The front spray bar of a cleaning head is carried on two rods that slide back and forth to set its reach. A bracket on the hood supports each rod's two guides.

Positions are from the auger's axis, forward and up:
- The hood is a 3 mm rolled shell with an outside radius of 96, covering everything above and behind.
- The rod's axis starts at the bar, at (99, 114), and runs back and upward at 8 degrees.
- Two guides, each 26 mm in outside diameter, sit on the rod. One is a sleeve from 85 to 115 back from the bar, the other an upright post centred at 195.
- Both are to be carried from below, 13 under the rod's axis.
- The robot can push the bar against a wall with 750 N on each rod.
- Sludge and water jets.

Two on each robot, 24 a year.

The load lies in the plane of rod and hood, so one upright plate is enough. It is laser-cut from 8 mm stainless 316, and its lower edge is cut to the hood's 96 mm radius so that it needs no fitting before welding.

The upper edge runs parallel to the rod, 13 below its axis, from 82 to 211 back. Both guides rest on it, with 3 mm to spare at each end for the weld. The foot follows the hood from 77 to 152 degrees, about 126 mm of weld. This spreads the load over the thin shell.

At its nearest the rod's axis passes 31 above the hood, but it lies 51 from the centroid of the curved foot. About that point 750 N gives 38 Nm, about 2 MPa over the foot's chord of 117 mm, so strength in the plate's plane is no question. A 26 mm hole opens the tall rear part and leaves 11 mm to the hood.

CAD program (CadQuery, mm):

```python
"""Rod bracket, drawn flat with x forward and y up. The auger's axis is at AUGER; the origin lies 985 behind it and 99 below."""

import math
import cadquery as cq

AUGER = (985, 99)
HOOD_R = 93
HOOD_T = 3
FRONT_BAR = (1084, 213)
ROD_TILT = 8
HOLDER_D = 26
SLEEVE_AT = 100
POST_AT = 195
BRACKET_T = 8


def polar(r, angle, centre=(0, 0)):
    return centre[0] + r * math.cos(math.radians(angle)), centre[1] + r * math.sin(math.radians(angle))


def rod_point(back, up=0):
    """A place measured from the front spray bar, back along its rods and square to them."""
    return polar(up, 90 - ROD_TILT, polar(back, 180 - ROD_TILT, FRONT_BAR))


HOOD_OUT = HOOD_R + HOOD_T

under = -HOLDER_D / 2
bracket = (
    cq.Workplane("XY")
    .polyline([
        rod_point(SLEEVE_AT - 18, under),
        rod_point(POST_AT + 16, under),
        polar(HOOD_OUT + 8, 152, AUGER),
        polar(HOOD_R, 152, AUGER),
        AUGER,
        polar(HOOD_R, 76, AUGER),
    ])
    .close()
    .extrude(BRACKET_T)
    .moveTo(*AUGER)
    .circle(HOOD_OUT)
    .cutBlind(BRACKET_T)
    .moveTo(*polar(HOOD_OUT + 24, 126, AUGER))
    .circle(13)
    .cutBlind(BRACKET_T)
)

result = bracket
```
